- Job: the bottom member of a field robot's side frame. It carries one track unit.
- Datum: the frame's lower rear outer corner; distances run forward and up.
- Rear neighbour: an upright 110 x 30 mm tube rising from the datum at 90 degrees.
- Front neighbour: a tube of the same section, rising at 34 degrees from a point 540 forward.
- Both outer corners are closed by rolled strips, 30 wide and 2.28 thick, with an outside radius of 90.
- A reinforcing plate for the track's fixings is welded to the inner wall, from 200 to 505 forward and 6 to 104 up.
- Worst load: 1,130 N downward or upward at mid length, 75 mm inward of the tube's middle, with the whole machine on one track.
- Outdoors in rain and mud; water must not stand inside.
- 40 a year.

The sill has to meet two 110 x 30 tubes wall to wall, so it is the same section, sawn from S235 tube that welds to them directly. The rear end is mitred at 45 degrees and the front at 17, half of each corner's turn. Both ends are then milled back to an arc, so that the rolled strips lie flush at R90.

Three keyholes, 16 mm round with 9 mm slots, pass through both walls, and a 22 mm hole lies near the rear. At a keyhole about 62 mm of each wall's height is gone. With 2 mm walls the section modulus there is still about 11,000 mm³. Taken as a simple beam, 1,130 x 540 / 4 = 152,600 N mm gives 14 N/mm². Between keyholes the load's twist adds at most 1,130 x 75 / (2 x 108 x 28 x 2) = 7 N/mm² of shear.

Rain gets in through the keyholes, so two 8 mm holes drain the underside, 110 and 490 mm forward.

The part in FreeCAD (millimetres):

```python
"""Sill. X runs forward from the brief's datum and +Y points down; Y = 0 and Z = 0 lie in the tube's middle."""

import math
import FreeCAD as App
import Part
from FreeCAD import Vector

STRIP = 2.28
LENGTH = 850
TUBE_W, TUBE_H, TUBE_R = 110, 30, 3
TUBE_WALL = 2
END_Y = LENGTH / 2
SILL_Z, SLANT_Y, SLANT, CORNER_R = 70, -115, 34, 90
RUN_OUT = 4  # weld groove at the ends of a corner cap
KEYHOLE_D, KEYHOLE_W = 16, 9
SILL_KEYHOLES, SILL_KEYHOLE_Z, SILL_KEYHOLE_DROP = (-58, 56, 170), 152, 50
DRAIN_D, SILL_DRAINS = 8, (-65, 315)  # in the undersides of the tubes that rain enters by their keyholes
SPANNER_D = 22
SPANNER_SILL = (342, 127)


def tan(angle):
    return math.tan(math.radians(angle))


def on_tube(points):
    """Points (y, z) of the flank in that tube's own coordinates."""
    return [(END_Y - y, SILL_Z + TUBE_W / 2 - z) for y, z in points]


def point(x, y):
    return Vector(x, y, -TUBE_H)


def prism(wire):
    return Part.Face(wire).extrude(Vector(0, 0, 2 * TUBE_H))


def rounded_bar(length, w, h, r):
    bar = Part.makeBox(length, w, h, Vector(0, -w / 2, -h / 2))
    return bar.makeFillet(r, [e for e in bar.Edges if abs(e.Length - length) < 1e-6])


def tube(length):
    outside = rounded_bar(length, TUBE_W, TUBE_H, TUBE_R)
    inside = rounded_bar(length, TUBE_W - 2 * TUBE_WALL, TUBE_H - 2 * TUBE_WALL, TUBE_R - TUBE_WALL)
    return outside.cut(inside)


def mitre(x, way, angle, y):
    """Where the mitre through the outer edge at x stands at height y."""
    return point(x + way * (TUBE_W / 2 - y) * tan(angle / 2), y)


def corner_seat(x, way, angle):
    """What is milled from a mitred end to seat the corner cap."""
    cx, cy = x + way * CORNER_R * tan(angle / 2), TUBE_W / 2 - CORNER_R
    r = CORNER_R - STRIP
    diagonal = r * math.sqrt(0.5)
    far_x, far_y = cx - way * (CORNER_R + 10), cy + CORNER_R + 10
    side = point(cx - way * r, cy)
    top = point(cx, cy + r)
    groove_end = point(cx, cy + r + 2 * RUN_OUT)
    return prism(Part.Wire([
        Part.Arc(side, point(cx - way * diagonal, cy + diagonal), top).toShape(),
        Part.Arc(top, point(cx + way * RUN_OUT, cy + r + RUN_OUT), groove_end).toShape(),
        Part.LineSegment(groove_end, point(cx, far_y)).toShape(),
        Part.LineSegment(point(cx, far_y), point(far_x, far_y)).toShape(),
        Part.LineSegment(point(far_x, far_y), point(far_x, cy)).toShape(),
        Part.LineSegment(point(far_x, cy), side).toShape(),
    ]))


def keyhole(x, y, drop):
    r, half = KEYHOLE_D / 2, KEYHOLE_W / 2
    neck = y + math.sqrt(r ** 2 - half ** 2)
    a, b = point(x - half, neck), point(x + half, neck)
    c, d = point(x + half, y + drop), point(x - half, y + drop)
    return prism(Part.Wire([
        Part.Arc(a, point(x, y - r), b).toShape(),
        Part.LineSegment(b, c).toShape(),
        Part.Arc(c, point(x, y + drop + half), d).toShape(),
        Part.LineSegment(d, a).toShape(),
    ]))


length = END_Y - SLANT_Y
start, end = (0, 1, 90), (length, -1, SLANT)

# The tube between its mitres
outline = Part.makePolygon([
    mitre(*start, -TUBE_W),
    mitre(*end, -TUBE_W),
    mitre(*end, TUBE_W),
    mitre(*start, TUBE_W),
    mitre(*start, -TUBE_W),
])
sill = tube(length).common(prism(outline))

for x, way, angle in (start, end):
    sill = sill.cut(corner_seat(x, way, angle))

for x, y in on_tube([(y, SILL_KEYHOLE_Z) for y in SILL_KEYHOLES]):
    sill = sill.cut(keyhole(x, y, SILL_KEYHOLE_DROP))

for x, y in on_tube([SPANNER_SILL]):
    sill = sill.cut(Part.makeCylinder(SPANNER_D / 2, 2 * TUBE_H, point(x, y)))

# A drain near each end of the narrow wall that lies underneath
for y in SILL_DRAINS:
    sill = sill.cut(Part.makeCylinder(DRAIN_D / 2, TUBE_WALL, Vector(END_Y - y, TUBE_W / 2, 0), Vector(0, -1, 0)))

result = sill.removeSplitter()
Part.show(result)
```
